In each pole of a 480 V motor breaker, a conductor must join the magnetic trip coil to the lug of the outgoing wire. It carries 27 A continuously, and we allow solid conductors 3.5 A/mm².

Take the axis of the coil's M4 core screw and the case floor as zero. The conductor lies on the floor, where that screw clamps it under the coil's steel magnet frame, 11 mm long.

On one side, the lug spans 9.5 to 19.5 mm from the axis. Its bore is 8.4 mm wide and 8 mm high from the floor, and its screw presses the bare wire onto our part. On the other side the coil's outside lies 8.8 mm from the axis. It has six turns of flat wire, each 2.8 mm high. The bottom turn starts 4.3 mm above the floor and will be brazed to our part.

A breaker has three poles, which makes 60,000 a year.

The strap is ETP copper, 8 × 2 mm, which carries 27 / 16 = 1.7 A/mm² and enters the lug's bore with 0.2 mm to spare on each side. It runs to the lug's far end, so the wire is pressed on copper over the whole length.

The screw's 4.5 mm hole is the weak spot. In an 8 mm strip it would leave 7 mm², or 3.9 A/mm², which is over the limit. The strap therefore widens to 12 mm under the magnet frame, and (12 − 4.5) × 2 = 15 mm² keeps it at 1.8 A/mm².

At the coil's end the strap turns up into a tag 6.5 mm high. It touches the coil's outside and overlaps the bottom turn's side from 4.3 mm up, which gives the braze a flat face 2.2 mm high. The bottom turn ends at 4.3 + 2.8 = 7.1 mm, so the tag keeps 0.6 mm below the second turn. A tag of 8.5 mm would also lie against the second turn, by 1.4 mm. Braze there would short out one of the six turns, and the breaker would trip at about 6 / 5 = 1.2 times the current it is set for.

A progressive die pierces the strap and folds the tag. A leg shorter than about four thicknesses, 4 × 2 = 8 mm, does not fold cleanly, so the die folds the tag at 8.5 mm and then trims it to 6.5 mm. It is then tumbled and silver plated.

The model, in build123d:

```python
"""Load strap. It runs along +y into its lug; the release coil's bottom turn is brazed to its upturned tag.

The case floor is z = 0, and the core screw's axis stands at x = 0, y = 43.
"""

from itertools import pairwise
from build123d import *

CLEAR = {2.9: 3.2, 3: 3.4, 4: 4.5, 4.2: 4.8, 5: 5.5}
BREAKER_SEAM = 38
BOX_LUG = (12, 10, 16)
BOX_LUG_Y = 57.5
COIL_TAG_H = 6.5  # folded at 8.5, then trimmed to end 0.6 below the coil's second turn
RELEASE_AT = (-29, BREAKER_SEAM)
RELEASE_MAGNET = (22, 11)
RELEASE_REACH = 14
RELEASE_COIL = (17.6, 17)
RELEASE_Y = RELEASE_AT[0] - RELEASE_REACH
CONTACT_T = 2
STRAP_W = 8


def outline(corners):
    """A polygon; a third number at a corner is its radius."""
    with BuildSketch() as sketch:
        Polygon(*[c[:2] for c in corners], align=None)
        for corner in corners:
            if len(corner) > 2 and corner[2]:
                fillet(sketch.vertices().sort_by_distance((*corner[:2], 0))[0], corner[2])
    return sketch.sketch


def rects(width, height, at=((0, 0),), r=0):
    with BuildSketch() as sketch:
        with Locations(*at):
            RectangleRounded(width, height, r) if r else Rectangle(width, height)
    return sketch.sketch


def circles(d, at=((0, 0),)):
    with BuildSketch() as sketch:
        with Locations(*at):
            Circle(d / 2)
    return sketch.sketch


def strip(line, t):
    """The section of bent sheet along its centre line; a third number at a bend is its inside radius, else t."""
    points = [Vector(*p[:2]) for p in line]
    normals = [Vector(a.Y - b.Y, b.X - a.X).normalized() for a, b in pairwise(points)]
    faces = {1: [], -1: []}
    for given, point, (before, after) in zip(line, points, pairwise([normals[0], *normals, normals[-1]])):
        radius, turn = given[2] if len(given) > 2 else t, before.cross(after).Z
        for hand, corners in faces.items():
            corner = point + (before + after) * (hand * t / 2 / (1 + before.dot(after)))
            corners.append((corner.X, corner.Y, 0 if abs(turn) < 1e-9 else radius + t * (turn * hand < 0)))
    return outline(faces[1] + faces[-1][::-1])


def pad(sketch, span, plane=Plane.XY, draft=0, mode=Mode.ADD):
    """Extrudes a sketch between two heights over a plane; with draft it narrows toward the second."""
    height = span[1] - span[0]
    solids = extrude(sketch, amount=abs(height), dir=(0, 0, 1), mode=Mode.PRIVATE).solids()
    if draft:
        solids = [solid.draft(solid.faces().filter_by(Plane.XY, reverse=True), Plane.XY, draft) for solid in solids]
    place = plane.offset(span[0]).location
    add([place * (solid if height > 0 else solid.mirror(Plane.XY)) for solid in solids], mode=mode)


def cut(sketch, span, plane=Plane.XY, draft=0):
    pad(sketch, span, plane, draft, Mode.SUBTRACT)


def pad_x(sketch, span, draft=0, mode=Mode.ADD):
    """A sketch in y and z, extruded along x."""
    pad(sketch, span, Plane.YZ, draft, mode)


mid, tag = CONTACT_T / 2, -RELEASE_Y - (RELEASE_COIL[0] + CONTACT_T) / 2
with BuildPart() as strap:
    pad_x(strip([(BOX_LUG_Y + BOX_LUG[1] / 2, mid), (tag, mid), (tag, COIL_TAG_H)], CONTACT_T), (-STRAP_W / 2, STRAP_W / 2))
    pad(rects(STRAP_W + 4, RELEASE_MAGNET[1], [(0, -RELEASE_Y)], 1), (0, CONTACT_T))
    cut(circles(CLEAR[4], [(0, -RELEASE_Y)]), (0, CONTACT_T))

result = strap.part
```
